- Turns water through 90° on a fire monitor, at 12 bar and up to 30 L/s. Datum: centre of the inlet face.
- The outlet's axis crosses the inlet's axis 85 mm above the datum. The outlet face is 84 mm out.
- At both faces a 59.94 mm spigot enters up to 26 mm, stepping to 57.94 with an O-ring.
- Each mating flange has four M6 threads on an 88 mm circle, 24° either side of the line square to the bend's plane.
- Inlet angle: an M8 screw, 7.5 mm from the face, opposite the outlet. Outlet angle: an 8 mm pin at radius 40 on that line, away from the cable clip, standing out 7 mm.
- A G 1/4 vent or sensor faces the inlet flow. A cable clip needs an M5 thread on one flank.
- Jet reaction: 1,200 N along the outlet's axis on one elbow. On the other it is square to that axis, passes it at up to 120 mm, and crosses the inlet's axis.
- Outdoors. 80 a year.

A curved waterway with flanges and bosses suits sand casting in A356 round a core. The machined faces and sockets are then cut in a lathe fixture.

The bend's centreline radius is 50 mm, which leaves at least 34 mm straight at each end for a 26 mm socket. The cast bore is 52 mm and the outside 66, a 7 mm wall. At 12 bar that carries about 5 MPa, and the jet's 1,200 N × 85 mm adds 6, or about 9 where it also twists the outlet. Casting soundness sets the wall, not stress.

The sockets are 60 mm and narrow to 58 behind the M8 hole, so the O-ring passes its edge without touching it. The screws pass 12 mm ears in pairs beside the bend, where a key can reach their spot-faced heads. The top boss takes the G 1/4 thread, and a small lug on the flank takes the clip's M5.

The part in FreeCAD (millimetres):

```python
"""Elbow."""

import math
import FreeCAD as App
import Part
from FreeCAD import Vector

SIDES = (-1, 1)  # left, right
X, Y, Z = Vector(1, 0, 0), Vector(0, 1, 0), Vector(0, 0, 1)
PITCH = {3: 0.5, 4: 0.7, 5: 0.8, 6: 1, 8: 1.25, 10: 1.5, 12: 1.75}  # ISO 261 coarse
CLEAR = {3: 3.4, 4: 4.5, 5: 5.5, 6: 6.6, 8: 9, 10: 11, 12: 13.5}  # ISO 273 medium
POINT = math.tan(math.radians(31))  # height of a 118 degree drill point, by its radius
G14 = (13.157, 1.337)  # G 1/4, ISO 228
SPIGOT_D = 60
SOCKET_LENGTH = 26
SOCKET_STEP_AT = 15
JOINT_PCD = 88
JOINT_SPREAD = 24
JOINT_PIN_R = 40
JOINT_PIN_OUT = 7
JOINT_PIN_HOLE = 8.2
DOG_AT = 7.5
SEAL_DROP, SEAL_LEAD = 2, 0.8  # a socket narrows behind the M8 thread, so that the O-ring passes it untouched
CAST_OD, CAST_BORE, COLLAR_D, COLLAR_LENGTH = 66, 52, 78, 28
HUB_D, EAR_D, EAR_T, SPOT_FACE = 72, 15, 12, 11
ELBOW_R, ELBOW_RISE, ELBOW_REACH = 50, 85, 84
PORT_X, PORT_D, PORT_TOP, CAST_BLEND = 8, 27, 125, 3
LUG_AT, LUG_D, LUG_TOP, LUG_THREAD = (0, 49), 14, 47, 10  # carries a cable clip


def turned(points):
    """A round piece about Z from the (diameter, z) corners of its half section."""
    corners = [Vector(d / 2, 0, z) for d, z in points]
    return Part.Face(Part.makePolygon(corners + corners[:1])).revolve(Vector(0, 0, 0), Z, 360)


def rounded_hull(circles):
    """The outline round circles (u, v, radius) that are listed anticlockwise."""
    spans = tangents(circles)
    edges = []
    for span, following, (u, v, r) in zip(spans, spans[1:] + spans[:1], circles[1:] + circles[:1]):
        centre = Vector(u, v, 0)
        outward = (span[1] + following[0]) * 0.5 - centre
        outward.normalize()
        edges.append(Part.LineSegment(span[0], span[1]).toShape())
        edges.append(Part.Arc(span[1], centre + outward * r, following[0]).toShape())
    return Part.Face(Part.Wire(edges))


def tangents(circles):
    spans = []
    for a, b in zip(circles, circles[1:] + circles[:1]):
        normal = math.atan2(b[1] - a[1], b[0] - a[0]) - math.acos((a[2] - b[2]) / math.dist(a[:2], b[:2]))
        spans.append([Vector(u + r * math.cos(normal), v + r * math.sin(normal), 0) for u, v, r in (a, b)])
    return spans


def polar(radius, degrees):
    return radius * math.cos(math.radians(degrees)), radius * math.sin(math.radians(degrees))


def aim(point, z_dir, x_dir):
    return App.Placement(Vector(*point), App.Rotation(x_dir, z_dir.cross(x_dir), z_dir, "ZXY"))


def placed(shape, placement):
    return shape.transformed(placement.toMatrix())


def drilled(d, depth):
    """What a twist drill takes away below z = 0."""
    return turned([(0, 0), (d, 0), (d, -depth), (0, -depth - POINT * d / 2)])


def tapped(d, depth):
    """A blind thread below z = 0, with its core hole three pitches deeper."""
    core, floor = round(d - PITCH[d] + 0.01, 1), depth + 3 * PITCH[d]
    return turned([(0, 0), (d, 0), (d, -depth), (core, -depth), (core, -floor), (0, -floor - POINT * core / 2)])


def discs(d, depth, points, top=0):
    """Cylinders to cut holes by, from z = top down."""
    return [Part.makeCylinder(d / 2, depth, Vector(x, y, top - depth)) for x, y in points]


def stepped_bore(d):
    """Corners of the socket for a stepped spigot with an O-ring, from its mouth down."""
    seal = d - SEAL_DROP
    return [(d + 2, 0), (d, -1), (d, -SOCKET_STEP_AT), (seal + 2 * SEAL_LEAD, -SOCKET_STEP_AT), (seal, -SOCKET_STEP_AT - SEAL_LEAD), (seal, -SOCKET_LENGTH)]


def cast_flange(plan, t, hub):
    """A flange below z = 0, with a drafted back that blends into its hub."""
    flange = turned([(0, 0), (120, 0), (120, -t), (hub, -t - 1.5), (hub, -t - 5), (0, -t - 5)])
    root = [e for e in flange.Edges if abs(e.CenterOfMass.z + t + 1.5) < 0.01]
    flange = flange.makeFillet(2.2, root)
    return flange.common(plan.translated(Vector(0, 0, -2 * t)).extrude(Vector(0, 0, 4 * t)))


def crotches(body):
    """The curves along which the round limbs of a casting run into each other, and the foot of the inlet's collar."""
    foot = COLLAR_LENGTH + 5 * (HUB_D - CAST_OD) / (HUB_D - CAST_OD + 2)
    return [e for e in body.Edges if not isinstance(e.Curve, (Part.Circle, Part.Line)) or abs(e.CenterOfMass.z - foot) < 0.01]


def sealed_socket(d):
    return turned([(0, 0), *stepped_bore(d), (0, -SOCKET_LENGTH)])


def joint_holes(turn=90):
    """The screws of an elbow's flange; its pin lies between the first two."""
    return [polar(JOINT_PCD / 2, turn + half + s * JOINT_SPREAD) for half in (0, 180) for s in SIDES]


def collar():
    """Cast hub round a socket whose face is z = 0."""
    return turned([(0, 0), (HUB_D, 0), (HUB_D, -COLLAR_LENGTH), (CAST_OD - 2, -COLLAR_LENGTH - 5), (0, -COLLAR_LENGTH - 5)])


def elbow_ears():
    ears, hub = [(x, y, EAR_D / 2) for x, y in joint_holes()], (0, 0, COLLAR_D / 2)
    return rounded_hull([hub, *ears[:2], hub, *ears[2:]])


def waterway(d, start, end):
    """A round bar from z = start up, round the bend and along to x = end."""
    bend_z = ELBOW_RISE - ELBOW_R
    disc = Part.Face(Part.Wire(Part.Circle(Vector(0, 0, bend_z), Z, d / 2).toShape()))
    bend = disc.revolve(Vector(ELBOW_R, 0, bend_z), Y, 90)
    upright = Part.makeCylinder(d / 2, bend_z - start, Vector(0, 0, start), Z)
    level = Part.makeCylinder(d / 2, end - ELBOW_R, Vector(ELBOW_R, 0, ELBOW_RISE), X)
    return bend.multiFuse([upright, level]).removeSplitter()


ELBOW_PORTS = [aim((0, 0, 0), Z * -1, X), aim((ELBOW_REACH, 0, ELBOW_RISE), X, Z)]
ELBOW_LUG = aim((LUG_AT[0], LUG_TOP, LUG_AT[1]), Y, X)


def elbow_casting():
    body = waterway(CAST_OD, 10, ELBOW_REACH - 10)
    collars = [placed(collar(), port) for port in ELBOW_PORTS]
    # boss for a vent or gauge
    boss = Part.makeCone((PORT_D + 5) / 2, PORT_D / 2, PORT_TOP - ELBOW_RISE + 15, Vector(PORT_X, 0, ELBOW_RISE - 15))
    lug = Part.makeCone((LUG_D + 3) / 2, LUG_D / 2, 24, Vector(LUG_AT[0], LUG_TOP - 24, LUG_AT[1]), Y)
    body = body.multiFuse([*collars, boss, lug]).removeSplitter()
    body = body.makeFillet(CAST_BLEND, crotches(body))
    flange = cast_flange(elbow_ears(), EAR_T + 1, HUB_D)
    return body.multiFuse([placed(flange, port) for port in ELBOW_PORTS]).removeSplitter()


def elbow_core():
    return waterway(CAST_BORE, -1, ELBOW_REACH + 1)


elbow = elbow_casting().cut(elbow_core())
for port in ELBOW_PORTS:
    elbow = elbow.cut(placed(sealed_socket(SPIGOT_D), port))
elbow = elbow.cut(placed(tapped(5, LUG_THREAD), ELBOW_LUG))
for port in ELBOW_PORTS:
    for hole in discs(CLEAR[6], EAR_T, joint_holes()) + discs(SPOT_FACE, 5, joint_holes(), -EAR_T):
        elbow = elbow.cut(placed(hole, port))
pin_at = ELBOW_PORTS[1] * App.Placement(Vector(0, JOINT_PIN_R, 0), App.Rotation())
elbow = elbow.cut(placed(drilled(JOINT_PIN_HOLE, JOINT_PIN_OUT + 1), pin_at))
elbow = elbow.cut(Part.makeCylinder(4, COLLAR_D / 2 + 1, Vector(0, 0, DOG_AT), X * -1))
elbow = elbow.cut(Part.makeCylinder(G14[0] / 2, PORT_TOP - ELBOW_RISE + 16, Vector(PORT_X, 0, ELBOW_RISE - 16)))

result = elbow.removeSplitter()
Part.show(result)
```
